This housing links a shoulder's two axes: swing (x) and lift (y, rearwards), crossing at the datum; z is up.

- Swing hub: 50 mm diameter, ends at x = -56. Two 4 mm dowels stand out 8 mm at y = ±21.75. Six M3 threads share their circle, at 0 and ±26 degrees from top and bottom. The 36 mm motor inside the hub reaches x = -7.
- The swing bearing's inner ring ends at x = -59, flush with a fixed drum. The drum's groove, radius 44.5 to 51.5, 5 mm deep, spans 140 degrees; a stop at your top must travel 120.
- Lift bearing, 12 x 24 x 6: y = -27 to -21. A lid closes the rear at y = 29.
- Gear sector, 8 mm thick, radius 17.5 to 57, -129 to 39 degrees from +x, front flush at y = -27. M3 threads at radius 49.5, -121 and 31 degrees. Its pinion, 12 mm long and 29.2 mm across the tips, circles the lift axis at radius 38, from -94 to 3 degrees, and needs room behind.
- The arm's battery, x = ±28, top at z = -60.5, swings 4 degrees towards the drum.
- The swing potentiometer's lead comes in through your top, by a 9.5 mm hole.

Torque: 30 N m about x, 20 about y. Ten yearly.

Pockets on three sides and ten pieces a year point to PA12 powder printing. The bearing seat is then bored and the dowel holes are reamed, because these fits set the axes.

The two dowels carry the swing torque: 30 / (2 x 0.02175) = 690 N each. Over 8 mm of hole that is 690 / (4 x 8) = 22 MPa, so the end wall is 9.5 mm thick while the outer walls are 3 mm, and 1.9 mm round the sector. The holes are 4.05 mm and the recess round the hub 50.6 mm. The dowels alone locate, and nothing fights them.

A low cone touches only the bearing's inner ring, so the yoke does not rub on the drum. The stop is a lug 20 degrees wide: 140 less 20 leaves the 120 degrees asked.

The sector lies in a fitted pocket that backs its rim, with a deeper way behind it for the pinion. The sector's screw hole at -121 degrees lies only 0.9 mm outside the edge of the room inside. Left plain, it would break into that room by 0.8 mm, and 2.6 mm of the screw's 6.9 mm head would hang free. So a boss of 9 mm diameter, from y = -19 to -14.5, carries the whole head. The underside rises 6 degrees towards the drum to let the battery pass.

The part in CadQuery (millimetres):

```python
"""Shoulder yoke."""

import math
import cadquery as cq

PILOT = 2.3
M3_FREE = 3.4
M3_COARSE = 3.6  # ISO 273, coarse: printed holes that meet drilled ones
B6810 = (50, 65, 7)
B6901 = (12, 24, 6)
PRINTED_GRIP = 0.08
YOKE_DOWEL_HOLE = 4.05  # a slip fit on the hub's two dowels, whose distance strays by 0.03
DRUM_X = (-145, -59)
OVERRUN = 5
SWING_LUG_R, SWING_LUG_HALF, SWING_LUG_H = (45, 51), 10, 6  # a lug on the yoke, in a groove of the drum
SWING_BEARINGS = (-116, -66)
MODULE = 2
PINION_TEETH = 12
PINION_SHIFT = 0.3
FACE = 12
HUB_X = (-124, -56)
HUB_BORE = 37
HUB_SHOULDER_D = 54
HUB_SCREW_R, HUB_SCREW_ANGLES = 21.75, (-26, 0, 26, 154, 180, 206)
YOKE_R = 59
YOKE_Y = (-27, 29)
YOKE_X = -57.5
YOKE_WALL = 3
YOKE_FLOOR = 6
YOKE_END = 9.5
YOKE_RELIEF = 6  # its underside rises toward the drum, so that shell and battery are still clear at the lift's lower stop
LID_SCREWS = [(-52.5, -40), (-52.5, 40), (-8, -54), (-8, 54), (36, -40), (36, 40)]
SECTOR_TEETH, LIFT_RANGE, SECTOR_T = 50, 90, 8
SECTOR_R, SECTOR_ANGLES, SECTOR_SCREW_R = (17.5, 57), (-129, 39), 49.5
LIFT_CENTRES = MODULE * (SECTOR_TEETH - PINION_TEETH) / 2


def polar(r, angle):
    return r * math.cos(math.radians(angle)), r * math.sin(math.radians(angle))


HUB_SCREWS = [polar(HUB_SCREW_R, a - 90) for a in HUB_SCREW_ANGLES]  # (y, z)
HUB_DOWELS = [(-HUB_SCREW_R, 0), (HUB_SCREW_R, 0)]
SECTOR_Y = (YOKE_Y[0], YOKE_Y[0] + SECTOR_T)
SECTOR_HOLES = [polar(SECTOR_SCREW_R, a) for a in (SECTOR_ANGLES[0] + 8, SECTOR_ANGLES[1] - 8)]


def facing_front(y):
    """A workplane of (x, z) at this y; it extrudes toward -y."""
    return cq.Workplane("XZ", origin=(0, y, 0))


def along_rod(x):
    """A workplane of (y, z) at this x; it extrudes toward +x."""
    return cq.Workplane("YZ", origin=(x, 0, 0))


def block(x, y, z):
    return cq.Workplane(origin=(x[0], y[0], z[0])).box(x[1] - x[0], y[1] - y[0], z[1] - z[0], centered=False)


def fan(plane, radii, angles):
    """A part of a ring."""
    (inner, outer), (start, end) = radii, angles
    middle = (start + end) / 2
    return (
        plane.moveTo(*polar(inner, start))
        .threePointArc(polar(inner, middle), polar(inner, end))
        .lineTo(*polar(outer, end))
        .threePointArc(polar(outer, middle), polar(outer, start))
        .close()
    )


def yoke_outline(y, inset=0, end=0):
    """The yoke's outline, extruded from y[0] to y[1]."""
    r, left = YOKE_R - inset, YOKE_X + end
    x, z = polar(r, -90 - YOKE_RELIEF)
    return (
        facing_front(y[1])
        .moveTo(0, r)
        .lineTo(left, r)
        .lineTo(left, z + (x - left) * math.tan(math.radians(YOKE_RELIEF)))
        .lineTo(x, z)
        .threePointArc((r, 0), (0, r))
        .close()
        .extrude(y[1] - y[0])
        .edges("|Y")
        .edges("<X")
        .fillet(5)
    )


def sector_slot(y):
    """The pinion's way, clear of the sector's teeth; the sector's ends are the hard stops, and the yoke's stay clear."""
    reach, start, end = MODULE * (PINION_TEETH / 2 + 1 + PINION_SHIFT), -90 - OVERRUN, LIFT_RANGE - 90 + OVERRUN
    way = fan(
        facing_front(y[1]), (LIFT_CENTRES - reach - 0.6, LIFT_CENTRES + reach + 1), (start - 13.5, end + 14)
    ).extrude(y[1] - y[0])
    ends = (
        facing_front(y[1])
        .pushPoints([polar(LIFT_CENTRES - 2, start - 2), polar(LIFT_CENTRES - 2, end + 2)])
        .circle(reach - 0.5)
        .extrude(y[1] - y[0])
    )
    return way.union(ends)


POT_LEAD_ENTRY = (-12, 15)

(front, rear), gear_end = YOKE_Y, YOKE_Y[0] + FACE + 0.5

# Shell and rooms
yoke = yoke_outline(YOKE_Y).faces("<Y").edges().chamfer(1)
yoke = yoke.cut(yoke_outline((gear_end, rear), YOKE_WALL, YOKE_END))
yoke = yoke.cut(yoke_outline((front + YOKE_FLOOR, gear_end), YOKE_R - 44, YOKE_END))
corners = yoke_outline((gear_end, rear - 13), YOKE_WALL, 5).cut(cq.Workplane().box(2 * YOKE_R, 100, 62))
yoke = yoke.cut(corners)
yoke = yoke.cut(block((YOKE_X + YOKE_END + 4, -4), (front + YOKE_FLOOR, gear_end), (40, YOKE_R - YOKE_WALL)))

# Bearing seat with a lead-in, and the hole behind its shoulder
seat_r = (B6901[1] - PRINTED_GRIP) / 2
yoke = yoke.union(facing_front(front + B6901[2] + 2).circle(B6901[1] / 2 + 5).extrude(B6901[2] + 2))
yoke = yoke.cut(facing_front(front + B6901[2]).circle(seat_r).extrude(B6901[2]))
yoke = yoke.cut(facing_front(front + 10).circle(21 / 2).extrude(10))
yoke = yoke.cut(
    cq.Workplane(
        obj=cq.Solid.makeCone(
            seat_r, (B6901[1] + 1) / 2, 0.5, pnt=cq.Vector(0, front + 0.5, 0), dir=cq.Vector(0, -1, 0)
        )
    )
)

# Lid screws
yoke = yoke.union(facing_front(rear).pushPoints(LID_SCREWS[2:]).circle(8 / 2).extrude(rear - gear_end))
yoke = yoke.cut(facing_front(rear).pushPoints(LID_SCREWS).circle(PILOT / 2).extrude(11))

# Drum side
yoke = yoke.union(
    cq.Workplane(
        obj=cq.Solid.makeCone(
            HUB_SHOULDER_D / 2 - 0.2,
            HUB_SHOULDER_D / 2 + 1.3,
            YOKE_X - DRUM_X[1],
            pnt=cq.Vector(SWING_BEARINGS[1] + B6810[2], 0, 0),
            dir=cq.Vector(1, 0, 0),
        )
    )
)  # bears on the inner ring
yoke = yoke.cut(block((DRUM_X[1] - 1, YOKE_X), (front - 3, front + 1), (-20, 20)))
yoke = yoke.union(
    fan(along_rod(YOKE_X), SWING_LUG_R, (90 - SWING_LUG_HALF, 90 + SWING_LUG_HALF)).extrude(-SWING_LUG_H)
)
yoke = yoke.cut(along_rod(HUB_X[1]).circle((B6810[0] + 0.6) / 2).extrude(-4))  # clears the hub's end; the dowels locate
yoke = yoke.cut(along_rod(YOKE_X + YOKE_END).circle(HUB_BORE / 2).extrude(-12))
yoke = yoke.cut(along_rod(YOKE_X).pushPoints(HUB_SCREWS).circle(M3_COARSE / 2).extrude(YOKE_END))
yoke = yoke.cut(along_rod(HUB_X[1]).pushPoints(HUB_DOWELS).circle(YOKE_DOWEL_HOLE / 2).extrude(YOKE_END))
yoke = yoke.cut(along_rod(YOKE_R + 1).pushPoints(HUB_SCREWS).circle(7.4 / 2).extrude(-20))  # for screw and driver

# Entry of the pot's lead
yoke = yoke.union(cq.Workplane(origin=(*POT_LEAD_ENTRY, YOKE_R - 1)).circle(13 / 2).extrude(4))
yoke = yoke.cut(cq.Workplane(origin=(*POT_LEAD_ENTRY, YOKE_R - 8)).circle(9.5 / 2).extrude(8 + 3))

# Sector
yoke = yoke.union(
    facing_front(gear_end).pushPoints(SECTOR_HOLES[:1]).circle(9 / 2).extrude(gear_end - front - YOKE_FLOOR)
)  # seats the head of the screw at the room's edge; the sector's pocket trims it
yoke = yoke.cut(
    fan(
        facing_front(SECTOR_Y[1]),
        (SECTOR_R[0] - 0.2, SECTOR_R[1] + 0.1),
        (SECTOR_ANGLES[0] - 0.1, SECTOR_ANGLES[1] + 0.1),
    ).extrude(SECTOR_T)
)
yoke = yoke.cut(sector_slot((front, gear_end)))
yoke = yoke.cut(facing_front(gear_end).pushPoints(SECTOR_HOLES).circle(M3_FREE / 2).extrude(FACE))

result = yoke
```
